- Removable rear cover for a robot's electrical box, 120 a year.
- The box is an open pan, 330 mm wide and 290 mm high outside. Datum: the middle of its width, 190 mm above its lower edge; x right seen from the robot's front, z up.
- Five posts with M4 threads end level with the box's rim: (±152, -170), (±152, 36) and (120, 92).
- A 24 V supply inside, from x -55 to -2 and z -45 to 45, has to be cooled by rising air, without a fan.
- A circuit board behind z -160 to -100 has lamps that should be visible with the lid on.
- Mains voltage is inside: fingers must be kept out, and the lid needs an earth wire, at (-130, -75) on its inner side.
- It stands upright in clean, dry room air and carries no load but its own weight.

With posts level with the rim, a flat sheet is enough; it needs no folds. It is laser-cut from 1.5 mm DC01 to the box's full 330 x 290 mm, with 3 mm corners. Steel also lets the earth stud be welded to the inner face, so no screw head shows outside. The edges are brushed before powder coating.

Air needs a way in below the supply and a way out above it. Two rows of 17 upright slots do this, with their middles at z -130 and z 60. The upper row begins at z 45, where the supply ends. The lower row lies in front of the circuit board, so its lamps can be seen through the same slots.

Each slot is 30 mm long and 4 mm wide, too narrow for a finger, with 4 mm of metal to the next. One row opens about 17 x 117 = 2,000 mm².

Five 4.5 mm holes match the posts.

The part in CadQuery (millimetres):

```python
"""Junction lid."""

import cadquery as cq


def grid(firsts, seconds):
    return [(a, b) for a in firsts for b in seconds]


def both(half, middle=0):
    return (middle - half, middle + half)


CLEARANCE = {3: 3.4, 4: 4.5, 5: 5.5, 6: 6.6, 8: 9}
SHEET_T = 1.5
VENT = (30, 4)
JBOX_LEFT = -184
JBOX_RIGHT = 146
JBOX_Z = 25
JBOX_TOP = 315
DIN_Z = 215
JBOX_W = JBOX_RIGHT - JBOX_LEFT
JBOX_POSTS, JBOX_PILLAR = grid(both(152), (-170, 36)), (120, 92)  # four posts, and the fifth near the upper edge
INTERFACE_AT = (11, -130)
LID_VENTS = grid(range(-64, 65, 8), (INTERFACE_AT[1], 60))  # air rises past the supply; the board's lamps show through the lower row


lid = (
    cq.Workplane("XZ")
    .pushPoints([(0, (JBOX_Z + JBOX_TOP) / 2 - DIN_Z)])
    .rect(JBOX_W, JBOX_TOP - JBOX_Z)
    .extrude(-SHEET_T)
    .edges("|Y")
    .fillet(3)
)
screws = (
    cq.Workplane("XZ")
    .pushPoints(JBOX_POSTS + [JBOX_PILLAR])
    .circle(CLEARANCE[4] / 2)
    .extrude(-SHEET_T)
)
vents = cq.Workplane("XZ").pushPoints(LID_VENTS).slot2D(*VENT, 90).extrude(-SHEET_T)

result = lid.cut(screws).cut(vents)
```
